- A robot vacuum charges through two of these on its tail, at 20 V and about 1 A. 100,000 a year.
- Each lies on the outside of a plastic panel 2.2 mm thick and is glued to it. The panel has a slot 9 mm wide and 1.2 mm high for it.
- Datum: the slot's centre. The station's sprung leaf touches 6.6 mm below it, along an upright line 8 mm long, and presses with 1.6 N.
- The robot may park a few millimetres to either side.
- Inside the panel a wire is soldered on, and needs at least 4 mm of metal.
- The leaf wipes the surface at every docking. Wet mops are close by.
- The outer face should stand out by no more than 1 mm.

The leaf needs a flat, smooth target, and the wire needs a tail behind the panel. One strip bent at a right angle gives both. I stamp it from brass C260, 0.4 mm thick, which bends sharply and solders well. Nickel plating resists wear and damp.

The face is 8 mm wide and about 12 mm high. The leaf's line of contact can thus wander nearly 4 mm to either side and still touch, and its full length of 8 mm stays on the flat of the plate, with 2 mm to spare above and 1.6 mm below.

The tab is as wide as the face, so the blank is a plain rectangle with no waste between pieces. It reaches 7 mm back. After 2.2 mm of panel, 4.8 mm remain for the solder.

The bend has an inner radius of 0.4 mm, equal to the thickness. At 1 A, the section of 3.2 mm² stays cold.

The part in CadQuery (millimetres):

```python
"""Contact. A plate on z = 0, with a tab that passes through the panel.

z = 0 is the panel's outer face; +z points out of the robot and +y up. The slot's centre is at y = 0.2.
"""

import cadquery as cq

CONTACT_T, CONTACT_W, CONTACT_H, CONTACT_TAB = 0.4, 8, 12, 7

t = CONTACT_T
result = (
    cq.Workplane("YZ")
    .moveTo(-CONTACT_H, 0)
    .lineTo(-t, 0)
    .tangentArcPoint((0, -t), relative=False)
    .lineTo(0, -CONTACT_TAB)
    .lineTo(t, -CONTACT_TAB)
    .lineTo(t, -t)
    .tangentArcPoint((-t, t), relative=False)
    .lineTo(-CONTACT_H, t)
    .close()
    .extrude(CONTACT_W / 2, both=True)
)
```
